- Turning body of a six-axis robot, between the base gear and the arm's shoulder. 800 a year, indoors, IP40.
- Datum: turning axis x = y = 0, floor z = 0; x forward, y left, mm.
- Underneath, face z 252: gear case with 150 pilot, 24 deep, and twelve M8 on a 166 circle. Above it a harness sleeve presses into a 40 bore. A 12 mm stop pin hangs at x -98 down to z 239.
- Right side: shoulder gear hub, 118 diameter, face at y -100, centre x 150, z 544, twelve M8 on a 98 circle. Its 80 mm square motor passes through at x 62, z 356, on a plate at y -112. A cover closes this side at y -141.
- The arm's barrel, 87 radius and y ±85, has a bearing journal reaching y 98. It enters from the left.
- Arm damper: M8 at (132, -36, 343), facing forward and 25° up. A rear damper, carried by the arm, meets the body's crown at about x 12, y 0, z 404 when the arm leans right back.
- Peak torque: 1,020 N m at the shoulder, 660 N m about the turning axis.

The arm's journal reaches y 98, past the barrel's own end at 85, so a fork closed on both sides could never receive it. I cast only the right cheek with the body. The left side ends in a flat face at y 97, with five M8 threads and two dowel holes for a separate bearing support.

The body is a hollow shell with 8 mm walls in A356, sand cast on its side with cores. The left wall is heavier: 20 mm behind the flat face, for its threads, and up to 45 mm below z 327. So is the foot, a solid ring 38 mm wide and 34 mm high round the base gear's pocket. The foundry has to feed or chill both against shrinkage. Gear seats, pads and rims are then milled. The shoulder hub bears on 12 mm of metal. At peak torque each of its screws has to hold 1,020/(0.049 x 12) = 1.7 kN by friction. Ribs run from there across the cheek.

An 83 mm square window lets the motor in from the right, with a notch for its sockets. The base gear's pilot sits in a 27 mm deep pocket under a 7 mm floor, which holds the sleeve. Metal is thickened behind the body's own damper and, to about 15 mm, under the crown where the rear damper strikes, and a cast-in 8 mm bar gives the harness a place to be tied.

CAD program (FreeCAD, mm):

```python
"""Turret."""

import FreeCAD as App
import Part
from FreeCAD import Vector
from math import acos, atan2, cos, hypot, pi, radians, sin, sqrt, tan

SHOULDER = (150, 544)
DRAFT = tan(radians(1.1))
LEAD_IN = 0.5
CAST_BREAK = 0.5  # on milled edges that a hand meets, where no chamfer mill passes; it is in the pattern
MARK = 4
MARK_DEPTH = 1.5
MARK_LENGTH = 5
PITCH = {3: 0.5, 4: 0.7, 5: 0.8, 6: 1, 8: 1.25}
CORE = {3: 2.5, 4: 3.3, 5: 4.2, 6: 5, 8: 6.8}
CLEAR = {3: 3.4, 4: 4.5, 5: 5.5, 6: 6.6, 8: 9, 16: 18}
RIM = 5
GEARS = {1: {"pilot": 150, "case_bolts": (166, 12, 8)},  # bolts: circle, count, thread
         2: {"hub": 118, "hub_bolts": (98, 12, 8)}}
SERVO_1000 = {"side": 80, "plug": (13.8, 9.6, 9)}
BELT_PITCH = 5
BELTS = {2: {"length": 590, "small": 28, "large": 42}}


def centres(belt):
    """The distance between a belt's two shafts."""
    free = belt["length"] - BELT_PITCH * (belt["small"] + belt["large"]) / 2
    return (free + sqrt(free ** 2 - 2 * (BELT_PITCH * (belt["large"] - belt["small"]) / pi) ** 2)) / 4


def toward(point, length, degrees):
    return point[0] + length * cos(radians(degrees)), point[1] + length * sin(radians(degrees))


def ring(bolts, centre=(0, 0)):
    """The points of a bolt circle, which straddle the first axis."""
    return [toward(centre, bolts[0] / 2, 360 * (k + 0.5) / bolts[1]) for k in range(bolts[1])]


def grid(across, along):
    return [(a, b) for a in across for b in along]


def turned_about(points, centre, degrees):
    return [toward(toward(centre, a, degrees), b, degrees + 90) for a, b in points]


BELT_2_ANGLE = 65
MOTOR_AT = {2: toward(SHOULDER, -centres(BELTS[2]), BELT_2_ANGLE)}
MAIN_SLOTS = grid((-12, 12), (-47, 47))
COLUMN_HIGH = 113
BASE_WALL = 8
STOP_RADIUS = 98
STOP_PIN = (12, 36)
STOP_PIN_BORE = 11.96
STOP_PIN_TIP = 239
TURRET_FOOT, TURRET_FLOOR = 252, 286
TURRET_ROWS = [(TURRET_FOOT, -113, 113, 113, 2), (290, -113, 119, 116, 2.3), (330, -110, 130, 119, 3),
               (375, -104, 140, 121, 3.6), (425, -98, 143, 122, 3.8)]  # height, back, front, half width, fullness
TURRET_CROWN = [(72, 351, 66), (-58, 325, 56), (-106, 240, 12), (126, 240, 12)]
TURRET_CHEEK = [(*SHOULDER, 87), (16, 420, 60), (-10, 322, 32), (92, 335, 45)]
TURRET_SCREWS = [(205, 603), (99, 607), (35, 530), (-37, 430), (-22, 299), (126, 316), (167, 398), (210, 483)]
SHOULDER_HALF, TURRET_INNER, TURRET_PAD, TURRET_RIM, GEAR_2_FACE = 85, 97, 112, 141, 100
STEP_TOP, STEP_FACE = 327, 122
SIDE_PAD, SIDE_PAD_HOLES = [(33, 272, 12), (-33, 272, 12)], [(33, 272), (-33, 272)]
TURRET_WINDOW = [(56, 359, 26), (-16, 351, 18)]
SUPPORT_BOLTS = [(-27, 378), (12, 386), (56, 399), (96, 384), (97, 346)]
SUPPORT_DOWELS = [(-8, 382), (100, 365)]
PLUG_ANGLE = 43
SHOULDER_DAMPER = (40, 30, 8, 8)
FRONT_DAMPER = ((132, 343), 25, -36)  # seat, angle and y
CROWN_PAD = ((16, 389), 106)  # under the place that the rear damper meets
SHOULDER_RADIUS = 87
SLEEVE_SEAT = 40
TIE_BAR, TIE_BARS = 8, {"turret": ((-4, 80, 328), (-4, 42, 328))}


def on_plane(axis, level, point):
    """A point of the plane across Y or Z at that level."""
    a, b = point
    return Vector(a, level, b) if axis == "Y" else Vector(a, b, level)


def spots(way, level, points):
    """Places on the plane at that level, each looking along way ("+Y", "-Z")."""
    out = on_plane(way[1], float(way[0] + "1"), (0, 0))
    return [App.Placement(on_plane(way[1], level, p), App.Rotation(Vector(0, 0, 1), out)) for p in points]


def spot(way, level, point):
    return spots(way, level, [point])[0]


def radial(centre, radius, degrees, y=0):
    """A place at that y that looks outward from a barrel about Y."""
    x, z = toward(centre, radius, degrees)
    return App.Placement(Vector(x, y, z), App.Rotation(Vector(0, 1, 0), 90 - degrees))


def outline(circles, level, inset=0):
    """The wire round a list of circles on the plane across Y at that level, drawn in by inset."""
    def point(circle, angle):
        reach = circle[2] - inset
        return Vector(circle[0] + reach * cos(angle), level, circle[1] + reach * sin(angle))
    pairs = list(zip(circles, circles[1:] + circles[:1]))
    normals = [atan2(b[1] - a[1], b[0] - a[0]) - acos((a[2] - b[2]) / hypot(b[0] - a[0], b[1] - a[1])) for a, b in pairs]
    edges = []
    for k, (a, b) in enumerate(pairs):
        sweep_angle = (normals[k] - normals[k - 1]) % (2 * pi)
        edges.append(Part.Arc(*(point(a, normals[k - 1] + sweep_angle * t) for t in (0, 0.5, 1))).toShape())
        edges.append(Part.LineSegment(point(a, normals[k]), point(b, normals[k])).toShape())
    return Part.Wire(edges)


def slab(circles, *stations):
    """An outline lofted along Y through stations (level, inset): draft and bevels."""
    return Part.makeLoft([outline(circles, level, inset) for level, inset in sorted(stations)], True, True)


def barrel(place, *stations):
    """A solid of revolution about a place's axis through stations (level, radius)."""
    corners = [Vector(0, 0, stations[0][0]), *(Vector(r, 0, level) for level, r in stations), Vector(0, 0, stations[-1][0])]
    face = Part.Face(Part.makePolygon(corners + corners[:1]))
    return face.revolve(Vector(0, 0, 0), Vector(0, 0, 1), 360).transformed(place.toMatrix())


def block(xs, ys, zs):
    return Part.makeBox(xs[1] - xs[0], ys[1] - ys[0], zs[1] - zs[0], Vector(xs[0], ys[0], zs[0]))


def posts(places, radius, height):
    """Drafted bosses whose tops lie at the places."""
    post = Part.makeCone(radius + 1.5 * DRAFT * height, radius, height, Vector(0, 0, -height))
    return [post.transformed(place.toMatrix()) for place in places]


def sink(shape, places, *stations):
    """Cuts a round form of stations (depth, diameter) in at each place."""
    return shape.cut([barrel(place, *((-depth, d / 2) for depth, d in stations)) for place in places])


def holes(shape, places, diameter, depth):
    return sink(shape, places, (0, diameter), (depth, diameter))


def tapped(shape, places, thread, depth):
    """Blind threads, drilled two and a half pitches deeper."""
    return sink(shape, places, (0, thread), (depth, thread), (depth, CORE[thread]), (depth + 2.5 * PITCH[thread], CORE[thread]))


def seat(shape, places, diameter, depth):
    """A fitting bore with its lead-in."""
    return sink(shape, places, (0, diameter + 2 * LEAD_IN), (LEAD_IN, diameter), (depth, diameter))


def zero_mark(shape, way, level, radius, degrees, centre=(0, 0)):
    """A notch in the rim of a joint's face."""
    return holes(shape, spots(way, level, [toward(centre, radius + MARK / 2 - MARK_DEPTH, degrees)]), MARK, MARK_LENGTH)


def edges_at(shape, y):
    return [e for e in shape.Edges if abs(e.CenterOfMass.y - y) < 1e-4]


def blended(body, pad, radius):
    """A pad fused to a body, with a fillet along the edges in which they meet."""
    whole = body.fuse(pad)
    old_edges = Part.makeCompound(body.Edges + pad.Edges)

    def is_new(edge):
        middle = edge.valueAt((edge.FirstParameter + edge.LastParameter) / 2)
        return old_edges.distToShape(Part.Vertex(middle))[0] > 1e-3
    return whole.makeFillet(radius, [e for e in whole.Edges if is_new(e)])


def cheek_skin():
    """One side of a fork: the ring at the joint's gap, and the tub that its cover closes."""
    x, z, radius = TURRET_CHEEK[0]
    inset = (TURRET_RIM - TURRET_INNER) * DRAFT
    tub = slab(TURRET_CHEEK, (-TURRET_INNER, inset + CAST_BREAK), (-TURRET_INNER - CAST_BREAK, inset), (-TURRET_RIM, 0))
    hub = barrel(spot("+Y", 0, (x, z)), (-SHOULDER_HALF - 1, radius - (TURRET_RIM - SHOULDER_HALF) * DRAFT - 0.1),
                 (-TURRET_INNER - 1, radius - inset - 0.1))
    return tub.fuse(hub)


def cheek_room(floor, boss=5.5):
    room = slab(TURRET_CHEEK, (-floor, RIM + 1.5 * (TURRET_RIM - floor) * DRAFT), (-TURRET_RIM - 3, RIM - 4.5 * DRAFT))
    room = room.makeFillet(2, edges_at(room, -floor))
    return room.cut(posts(spots("-Y", -TURRET_RIM - 4, TURRET_SCREWS), boss, TURRET_RIM - floor + 5))


def motor_window(level, centre, degrees, motor, depth):
    """The opening that a motor passes, with a notch for its sockets toward degrees."""
    def rounded(middle, width, height, radius):
        a, b = width / 2 - radius, height / 2 - radius
        corners = [(middle + a, b), (middle - a, b), (middle - a, -b), (middle + a, -b)]
        circles = [(*p, radius) for p in turned_about(corners, centre, degrees)]
        return slab(circles, (level - depth, 0), (level, 0))
    side, plug = motor["side"], motor["plug"]
    window = rounded(0, side + 3, side + 3, side / 10 + 2)
    notch = rounded(side / 2, 2 * plug[1] + 11, 2 * plug[0] + 7, 2)
    return window.fuse(notch).removeSplitter()


def tie_bar(link):
    """A bar cast into a room, to which the harness is tied."""
    start, end = (Vector(*p) for p in TIE_BARS[link])
    return Part.makeCylinder(TIE_BAR / 2, (end - start).Length, start, end - start)


def clamped_spline(points, start, end, step):
    """A cubic spline through points at even steps of its parameter, with the given derivatives at its ends."""
    count = len(points)
    poles = list(points)
    for _ in range(50):
        poles[0] = (points[0] * 3 + start * step - poles[1]) * 0.5
        for k in range(1, count - 1):
            poles[k] = (points[k] * 6 - poles[k - 1] - poles[k + 1]) * 0.25
        poles[-1] = (points[-1] * 3 - end * step - poles[-2]) * 0.5
    poles = [points[0], points[0] + start * (step / 3), *poles[1:-1], points[-1] - end * (step / 3), points[-1]]
    curve = Part.BSplineCurve()
    curve.buildFromPolesMultsKnots(poles, [4] + [1] * (count - 2) + [4], [k * step for k in range(count)], False, 3)
    return curve.toShape()


def turret_section(z, back, front, half, fullness):
    """A level section of the turret, drawn in a little toward each side for draft."""
    def point(side, degrees):
        c, s = cos(radians(degrees)), sin(radians(degrees))
        r = (abs(c) ** fullness + abs(s) ** fullness) ** (-1 / fullness)
        return Vector((back + front) / 2 + r * c * ((front - back) / 2 - r * s * half * DRAFT * abs(c)), side * r * s * half, z)
    return Part.Wire([clamped_spline([point(side, a) for a in range(0, 181, 15)], Vector(-1.3 * DRAFT, side, 0),
                                     Vector(-1.3 * DRAFT, -side, 0), half * pi / 12) for side in (1, -1)])


def turret_body(wall=0):
    rows = [(TURRET_FOOT - 4, *TURRET_ROWS[0][1:]), *TURRET_ROWS[1:]]
    sections = [turret_section(z, back + wall, front - wall, half - wall, n) for z, back, front, half, n in rows]
    body = Part.makeLoft(sections, True, False, False, 8)
    body = body.common(slab(TURRET_CROWN, (-130, wall + 130 * DRAFT - 1), (0, wall - 1), (130, wall + 130 * DRAFT - 1)))
    return body.cut(block((-150, 250), (-150, 150), (0, TURRET_FLOOR if wall else TURRET_FOOT)))


TURRET_PLUG = radial(TURRET_CROWN[0], TURRET_CROWN[0][2] - 0.5, PLUG_ANGLE)
FRONT_SEAT = radial(FRONT_DAMPER[0], 0, FRONT_DAMPER[1], FRONT_DAMPER[2])


def turret_skin():
    beyond = STEP_FACE + 12
    skin = blended(turret_body(), slab(TURRET_CHEEK[2:], (30, 14), (TURRET_INNER, 0.5), (beyond, 1)), 8)
    skin = blended(skin, slab(SIDE_PAD, (-beyond, 0), (0, -beyond * DRAFT), (beyond, 0)), 2.5)
    skin = skin.cut(block((-150, 250), (STEP_FACE, 150), (0, 650)))
    skin = skin.cut(block((-150, 250), (-150, -STEP_FACE), (0, STEP_TOP)))
    skin = skin.cut(block((-150, 250), (TURRET_INNER, 150), (STEP_TOP, 650)))
    skin = skin.makeChamfer(CAST_BREAK, edges_at(skin, -STEP_FACE))
    skin = skin.fuse(cheek_skin())
    skin = sink(skin, [TURRET_PLUG], (-3, 22), (0, 21))
    # the damper's post stands 1 proud until its seat is sunk
    proud = FRONT_SEAT * App.Placement(Vector(0, 0, 1), App.Rotation())
    skin = skin.multiFuse(posts([proud], SHOULDER_DAMPER[0] / 2 + 1 - 1.5 * DRAFT, 20 + 1))
    return sink(skin, [FRONT_SEAT], (-30, SHOULDER_DAMPER[0] + 14), (0, SHOULDER_DAMPER[0] + 4))


def turret_room():
    cheek = cheek_room(TURRET_INNER + 8)
    cheek = cheek.cut(posts(spots("-Y", -TURRET_PAD, [SHOULDER]), 60, 12))
    cheek = cheek.cut(posts(spots("-Y", -TURRET_PAD, turned_about(MAIN_SLOTS, MOTOR_AT[2], BELT_2_ANGLE)), 7, 12))
    for end in ((-28, 455), (-38, 345), TURRET_SCREWS[6]):  # ribs
        cheek = cheek.cut(slab([(*SHOULDER, 3), (*end, 3)], (1 - TURRET_PAD, 0), (-TURRET_INNER, -0.5)))
    room = turret_body(BASE_WALL)
    room = room.common(block((-150, 150), (3 - TURRET_INNER, TURRET_INNER - 20), (0, 450)))
    room = room.cut(tie_bar("turret"))
    room = sink(room, [FRONT_SEAT], (-30, SHOULDER_DAMPER[0] + 28), (4, SHOULDER_DAMPER[0] + 18), (12, SHOULDER_DAMPER[0] + 4))
    room = sink(room, [radial(CROWN_PAD[0], 0, CROWN_PAD[1])], (-8, 84), (0, 56))
    opening = motor_window(-85, MOTOR_AT[2], BELT_2_ANGLE + 180, SERVO_1000, 35)
    window = slab(TURRET_WINDOW, (70, 0), (TURRET_INNER + 1, 0))
    shoulder = barrel(spot("+Y", 0, SHOULDER), (-120, 36), (-TURRET_INNER, 36), (-TURRET_INNER, 81), (-SHOULDER_HALF, 81))
    sleeve = Part.makeCylinder(SLEEVE_SEAT / 2, 9, Vector(0, 0, TURRET_FLOOR - 8))
    return room.multiFuse([cheek, opening, window, shoulder, sleeve])


turret = turret_skin().cut(turret_room())
turret = seat(turret, spots("-Z", TURRET_FOOT, [(0, 0)]), GEARS[1]["pilot"], TURRET_FLOOR - 7 - TURRET_FOOT)
turret = tapped(turret, spots("-Z", TURRET_FOOT, ring(GEARS[1]["case_bolts"])), 8, 17)
turret = seat(turret, spots("+Y", -TURRET_INNER, [SHOULDER]), GEARS[2]["hub"], GEAR_2_FACE - TURRET_INNER)
turret = holes(turret, spots("-Y", -TURRET_PAD, ring(GEARS[2]["hub_bolts"], SHOULDER)), CLEAR[8], TURRET_PAD - GEAR_2_FACE)
turret = tapped(turret, spots("-Y", -TURRET_PAD, turned_about(MAIN_SLOTS, MOTOR_AT[2], BELT_2_ANGLE)), 5, 11.5)
turret = tapped(turret, spots("-Y", -TURRET_RIM, TURRET_SCREWS), 4, 9)
turret = tapped(turret, spots("+Y", TURRET_INNER, SUPPORT_BOLTS), 8, 14)
turret = seat(turret, spots("+Y", TURRET_INNER, SUPPORT_DOWELS), 6, 9)
turret = tapped(turret, spots("+Y", STEP_FACE, SIDE_PAD_HOLES) + spots("-Y", -STEP_FACE, SIDE_PAD_HOLES), 6, 10)
turret = holes(turret, [TURRET_PLUG], 8, 10)
turret = holes(turret, [FRONT_SEAT], SHOULDER_DAMPER[2], 13)
turret = seat(turret, spots("-Z", TURRET_FOOT, [(-STOP_RADIUS, 0)]), STOP_PIN_BORE, STOP_PIN_TIP + STOP_PIN[1] - TURRET_FOOT + 1)
turret = zero_mark(turret, "-Z", TURRET_FOOT, COLUMN_HIGH, 180)
turret = zero_mark(turret, "+Y", -SHOULDER_HALF - 1, SHOULDER_RADIUS - 1, 180, SHOULDER)

result = turret
Part.show(result)
```
